A pair of swinging arms, one on each side of a robot's track, carries a sprung road wheel. Datum: the pivot, y forward, z up, at rest.

- The pivot bush, wrapped from lined steel strip, is 34 mm outside and is pressed in. Its 2 mm flange lies against the arm's inner face.
- The wheel's axle butts against that face at (136, -38), with an M8 thread in its end.
- A fixed 15 mm sleeve at (101, 14) must stop the arm at rest and after 5 degrees of lift.
- A rubber block, 24 mm wide, hangs on a fixed sleeve at (66, 4). Its free foot is 38 mm below that sleeve's centre; at rest the arm must squeeze it by 3 mm.
- Fixed washers over both sleeves leave 12.9 mm for the arm's thickness.
- Jolts of 870 N on each arm at the axle.
- Mud and stones; 80 a year.

One flat plate can hold pivot, wheel, stop and spring. I cut it by laser from 12 mm 6061-T6, which leaves 0.9 mm to the washers, and finish the bush's seat and the 9 mm axle hole on the mill. The seat is milled to 34 H7 (34.000 to 34.025 mm): a wrapped bush comes 0.045 to 0.085 mm over its 34 mm to suit that, and 33.98 mm would be too tight. The two arms of a pair are alike and take their bushes from opposite faces, so both mouths have a 1.5 mm chamfer, which leaves 9 mm of seat. With a lead-in of only 0.5 mm, the bend at the flange would keep it off the arm.

Over 5 degrees the stop sleeve travels 8.9 mm in the arm. Its slot is 16 mm wide and has no play at its ends, so it stops the arm both ways, and the wheel rises 12 mm. The width suits a laser cut: the sleeve's path bows 0.1 mm out of the straight slot, which leaves 0.4 mm at that side. A slot 15.3 mm wide would leave 0.05 mm there, and the arm could jam. The rubber stands in a window whose floor is 31 mm below the pivot, 35 mm under its sleeve: that gives the 3 mm squeeze.

When a jolt drives the arm onto its upper stop, the sleeve takes 870 x 136 / 101 = 1,170 N, and the pivot 300 N. At the window, bands about 20 and 13 mm high carry on, and see about 10 MPa.

The part in CadQuery (millimetres):

```python
"""Bogie. x points forward and y up; the pivot, the brief's datum, lies at (-91, 128)."""

import math
import cadquery as cq


def polar(radius, angle):
    return radius * math.cos(math.radians(angle)), radius * math.sin(math.radians(angle))


CLEAR = {2: 2.4, 2.5: 2.9, 3: 3.4, 4: 4.5, 5: 5.5, 6: 6.6, 8: 9, 10: 11}
LEAD_IN = 1.5  # clears the bend at the bush's flange
BELT_T = 10
TREAD_H = 8
WHEEL_R = 72
AXLE_Z = WHEEL_R + BELT_T + TREAD_H
BOGIE_AXLE = (45, AXLE_Z)
BOGIE_T = 12
AXLE_SCREW = 8
PIVOT, BOGIE_STOP_AT, BOGIE_SPRING_AT, BOGIE_SWING = (-91, 128), (10, 142), (-25, 132), 5
PIVOT_OD = 34
BOGIE_FLOOR = 97
SLEEVE_D = 15
SLOT_PLAY = 1
BOGIE_SPRING_W = 24
BOGIE = [(*PIVOT, 34), (-72, 92, 12), (*BOGIE_AXLE, 20), (88, 102, 14), (*BOGIE_STOP_AT, 16)]
BOGIE_WINDOW = [(-40, BOGIE_FLOOR + 7, 7), (-4, BOGIE_FLOOR + 7, 7), (*BOGIE_SPRING_AT, BOGIE_SPRING_W / 2 + 2)]


def tangents(circles):
    """The straight runs of a band led anticlockwise round (x, y, r)."""
    runs = []
    for (x0, y0, r0), (x1, y1, r1) in zip(circles, circles[1:] + circles[:1]):
        out = math.degrees(math.atan2(y1 - y0, x1 - x0) - math.acos((r0 - r1) / math.hypot(x1 - x0, y1 - y0)))
        (dx0, dy0), (dx1, dy1) = polar(r0, out), polar(r1, out)
        runs.append(((x0 + dx0, y0 + dy0), (x1 + dx1, y1 + dy1)))
    return runs


def band(circles):
    """The outline of that band, as a closed wire."""
    runs = tangents(circles)
    outline = cq.Workplane("XY").moveTo(*runs[0][0])
    for (_, b), (c, _) in zip(runs, runs[1:] + runs[:1]):
        outline = outline.lineTo(*b).tangentArcPoint(c, relative=False)
    return outline.close()


def stop_slot(a, b, d):
    """The slot in which a round of diameter d goes from a to b, with play at its sides and none at its ends."""
    a, b = cq.Vector(*a), cq.Vector(*b)
    inward = (b - a).normalized() * (SLOT_PLAY / 2)
    a, b = a + inward, b - inward
    r = (d + SLOT_PLAY) / 2
    return band([(a.x, a.y, r), (b.x, b.y, r)])


stop_x, stop_y = BOGIE_STOP_AT[0] - PIVOT[0], BOGIE_STOP_AT[1] - PIVOT[1]
swing_x, swing_y = polar(math.hypot(stop_x, stop_y), math.degrees(math.atan2(stop_y, stop_x)) - BOGIE_SWING)
swung = (PIVOT[0] + swing_x, PIVOT[1] + swing_y)

bogie = (
    band(BOGIE)
    .extrude(BOGIE_T)
    .cut(band(BOGIE_WINDOW).extrude(BOGIE_T))
    .cut(stop_slot(BOGIE_STOP_AT, swung, SLEEVE_D).extrude(BOGIE_T))
    .faces(">Z")
    .workplane(origin=(0, 0, BOGIE_T))
    .moveTo(*BOGIE_AXLE)
    .hole(CLEAR[AXLE_SCREW])
    .moveTo(*PIVOT)
    .hole(PIVOT_OD)  # milled to H7
)

# a lead-in at each mouth of the pivot's bore
bogie = (
    bogie.edges("%CIRCLE")
    .filter(lambda e: abs(e.radius() - PIVOT_OD / 2) < 1e-4)
    .chamfer(LEAD_IN)
)

result = bogie
```
